- Carries torque from a servo motor to a joint's reducer, through a robot housing.
- Datum: the motor's flange face; distances run toward the reducer.
- Motor shaft: 38 mm, shoulder at 5, end at 80, key 10 x 8, M12 thread in its end.
- Reducer hub: internal involute spline, module 1.5, 22 teeth, from 260 to 300, greased.
- Motor and reducer sit in separate seats that are never quite in line.
- Housing opening: 80 mm across up to 165, then 70 mm.
- In one of the two places a turning tube of 60 mm crosses at 165, its axis 55 mm beside the shaft's.
- Peak torque 108 N m, both ways; up to 3,000 rpm.
- The motor is withdrawn with the shaft on it.
- 400 a year, two in each robot.

One end must be tight and the other free. At the motor, a socket of 58 mm with a 38.02 mm bore takes shaft and key. An M12 screw, let in from the far end through a 20 mm bore, draws it onto the motor's shoulder. At the reducer, a spline 40 mm long slides in the greased hub and takes up the misalignment. It is induction-hardened against wear.

The shaft is turned from 42CrMo4 bar. Between the ends it narrows to 28 mm. That lies below the spline's root, so the hob runs out freely, and it leaves 11 mm to the crossing tube. With the 20 mm bore, 108 N m makes 34 MPa there.

The keyway is slotted into a 14 mm cross hole, where the tool ends its stroke. A window of 14 x 54 mm in the socket lets its flanks be gauged, and a blind pocket opposite balances it. The cross hole is drilled on through the opposite wall for the same reason: in one wall only, the 12 g missing there would pull with 28 N at 3,000 rpm.

The model, in CadQuery:

```python
"""Input shaft."""

import math
import cadquery as cq

LEAD_IN = 1
SLIP = 0.04
SNUG = 0.02
DRAW_CLEAR = 13.5  # for M12
KEY_WIDTH, KEY_HEIGHT, KEY_DEPTH = 10, 8, 5  # DIN 6885
KEY_ROOF = 0.3


def polar(radius, angle):
    return radius * math.cos(math.radians(angle)), radius * math.sin(math.radians(angle))


SERVO_SHAFT, SERVO_REACH = 38, 80
SERVO_SHOULDER = 5
INPUT_BACK, SPLINE_L, SPLINE_MODULE, SPLINE_TEETH = 70, 40, 1.5, 22
PRESSURE_ANGLE = 20


def involute(base, radius):
    angle = math.acos(min(base / radius, 1))
    return math.tan(angle) - angle


def teeth_gaps(teeth, module, thinned, start, end):
    """The cutter around an involute spur gear with one tooth on +x."""
    pitch = module * teeth / 2
    base, tip, root = pitch * math.cos(math.radians(PRESSURE_ANGLE)), pitch + module, pitch - 1.25 * module
    low = max(base, root + 0.3 * module)

    def half(r):
        return math.degrees((math.pi * module - thinned * 2) / 4 / pitch + involute(base, pitch) - involute(base, r))

    flank = [(r, half(r)) for r in (low, (low + tip) / 2, tip)]
    foot = (root, half(low) + math.degrees(0.2 * module / root))
    outline = cq.Workplane("XY", origin=(0, 0, start)).circle(pitch + 2 * module)
    for k in range(teeth):
        rise, fall = ([polar(r, 360 * k / teeth + side * a) for r, a in [foot] + flank] for side in (-1, 1))
        outline = outline.lineTo(*rise[0]) if k else outline.moveTo(*rise[0])
        outline = (
            outline.lineTo(*rise[1])
            .threePointArc(rise[2], rise[3])
            .lineTo(*fall[3])
            .threePointArc(fall[2], fall[1])
            .lineTo(*fall[0])
        )
    return outline.close().extrude(end - start)


DRIVE_SPAN = 330  # from the motor's flange to the reducer's seat, in both places
SHAFT_END, SHANK_D, SPLINE_D = DRIVE_SPAN - INPUT_BACK + SPLINE_L - 2, 28, SPLINE_MODULE * (SPLINE_TEETH + 2)  # from the motor's flange
SOCKET_D, SOCKET_FLOOR, SOCKET_SLOT, DRAW_SEAT, DRAW_BORE = 58, SERVO_REACH + 16, SERVO_REACH + 7, 134, 20
SOCKET_BORE = SERVO_SHAFT + SNUG
SHANK = [(SPLINE_D / 2, 140), (SHANK_D / 2, 150), (SHANK_D / 2, SHAFT_END - SPLINE_L - 12), (SPLINE_D / 2, SHAFT_END - SPLINE_L)]
INPUT_SHAFT = [
    (SOCKET_BORE / 2, SERVO_SHOULDER + LEAD_IN),
    (SOCKET_BORE / 2 + LEAD_IN, SERVO_SHOULDER),
    (SOCKET_D / 2 - LEAD_IN, SERVO_SHOULDER),
    (SOCKET_D / 2, SERVO_SHOULDER + LEAD_IN),
    (SOCKET_D / 2, SOCKET_FLOOR + 12),
    (SPLINE_D / 2, SOCKET_FLOOR + 32),
    *SHANK,
    (SPLINE_D / 2, SHAFT_END - LEAD_IN),
    (SPLINE_D / 2 - LEAD_IN, SHAFT_END),
    (DRAW_BORE / 2, SHAFT_END),
    (DRAW_BORE / 2, DRAW_SEAT),
    (DRAW_CLEAR / 2, DRAW_SEAT),
    (DRAW_CLEAR / 2, SOCKET_FLOOR),
    (SOCKET_BORE / 2, SOCKET_FLOOR),
]
RUN_OUT_D = 14
KEY_TOP = SERVO_SHAFT / 2 - KEY_DEPTH + KEY_HEIGHT + KEY_ROOF
KEY_WINDOW_Z, KEY_WINDOW_L, KEY_WINDOW_W, KEY_WINDOW_DEPTH = 26, 40, 14, 7

shaft = cq.Workplane("XZ").polyline(INPUT_SHAFT).close().revolve(360, (0, 0), (0, 1))
shaft = shaft.cut(teeth_gaps(SPLINE_TEETH, SPLINE_MODULE, SLIP, SHANK[2][1], SHAFT_END))

# keyway, on the +x side
shaft = shaft.cut(
    cq.Workplane("XY", origin=(0, 0, SERVO_SHOULDER))
    .box(KEY_TOP, KEY_WIDTH, SOCKET_SLOT - SERVO_SHOULDER, centered=(False, True, False))
)

# the slotting tool ends its stroke in it; it goes through both walls, for balance
shaft = shaft.cut(
    cq.Workplane("YZ", origin=(0, 0, SOCKET_SLOT)).circle(RUN_OUT_D / 2).extrude(SOCKET_D / 2 + 1, both=True)
)

# key windows
for side in (1, -1):
    shaft = shaft.cut(
        cq.Workplane("YZ", origin=(side * (SOCKET_D / 2 - KEY_WINDOW_DEPTH), 0, KEY_WINDOW_Z + KEY_WINDOW_L / 2))
        .slot2D(KEY_WINDOW_L + KEY_WINDOW_W, KEY_WINDOW_W, 90)
        .extrude(side * (KEY_WINDOW_DEPTH + 1))
    )

result = shaft
```
